A laser marker's work plate has holes through which smoke is drawn into a plastic duct. The beam can pass some of them. This part keeps it off the duct and lets the smoke by. Datum: middle of the duct's mouth; x right, y back, mm.

- Duct mouth: 95 × 63.5 inside, with a flat rim 99 × 67.5 outside, on which the part lies.
- The plate's underside is 3 above the rim. A foam seal, 3 thick when free, shares that height and should be squeezed by about a third.
- Holes in the beam's reach: diameter 3, at x ±31 and ±43.5, y −30 to 10 in steps of 10.
- Smoke slots: six of 29 × 3, at x −32, 0 and 32, y 21.5 and 27; 510 mm² in all. Focused on the bare plate, the beam ends at y 13 and can't reach them. For tall work the head rises by up to 90, and a beam that misses the work then lands up to 26 further back.
- Felt filter mat in the mouth, 1.5 below the rim.
- Beam: 6 W at 1064 nm, near its focus, leaning outward by up to 22° from the vertical in the field's corners, and straight back by up to 16°.
- 1,000 a year.

Metal has to lie under every hole the beam can reach, with openings elsewhere. I cut it from bare stainless 304, which needs no coating that the beam could burn off.

The height settles the thickness. The foam squeezed by a third takes 2 of the 3 mm, which leaves 1 mm for the sheet.

The opening is T-shaped: a field 48 mm wide between the two groups of holes, and a band 92 × 12 mm under the smoke slots. Its edges stay 5.5 mm from the nearest hole sideways and 6.5 mm behind the last row, while a beam leaning by 22° shifts only 0.8 mm over the 2 mm gap. Smoke from those holes runs sideways through the 2 mm gap under the plate. The opening is about 3,300 mm², over six times the slots' area, so it does not throttle them.

The sheet can't guard the band, so the controller has to. Leaning back by 16°, the beam lands 0.29 mm further back for each millimetre of lift. With the head more than about 24 mm up, a beam that misses the work could pass the smoke slots, which begin at y 20, and strike the filter mat, out of focus but with its full 6 W. Metal under the slots would leave their smoke only about 2 × 92 mm, 180 mm² for 510. So the band stays open, and I ask the controller's designer to limit the field: at the height of the focus, no beam behind y 19 less 0.29 mm for each millimetre of lift, which is y −7 at 90. The beam then lands at y 19 at most, 1 mm short of the slots, and shorter still with the head high, as a beam nearer the field's middle leans less. The head stays at its height when the power is off, so after each start y −7 holds until the lift has been down to its limit switch. This costs tall work up to 20 mm at the back of the field. Under the smoke slots the mat has no other guard than this limit.

The outside, 102 × 70.5 mm, covers the duct's rim and carries the foam. Inner corners have 2 mm radii.

The model, in CadQuery:

```python
"""Beam shield, from the middle of the duct's mouth, its underside on the rim. It stops what the laser fires through the plate's 3 mm holes; the smoke runs over it to the windows. No metal lies under the smoke slots: the controller has to limit the field to keep the beam off them."""

import cadquery as cq

DUCT_Y = 147
GASKET = (102, 70.5, 5)
SHIELD_T, SHIELD_WINDOWS = 1, [(-24, 24, 119, 177), (-46, 46, 165, 177)]  # x from the mouth's middle, y from the marker's front, where the mouth's middle is at DUCT_Y; each from and to

width, height, corner = GASKET
shield = cq.Workplane("XY").rect(width, height).extrude(SHIELD_T).edges("|Z").fillet(corner)
for x0, x1, y0, y1 in SHIELD_WINDOWS:
    window = cq.Workplane("XY", origin=(x0, y0 - DUCT_Y, 0)).rect(x1 - x0, y1 - y0, centered=False).extrude(SHIELD_T)
    shield = shield.cut(window)
shield = (
    shield.edges("|Z")
    .edges(cq.selectors.BoxSelector((-47, -29, -1), (47, 31, SHIELD_T + 1)))
    .fillet(2)
)

result = shield
```
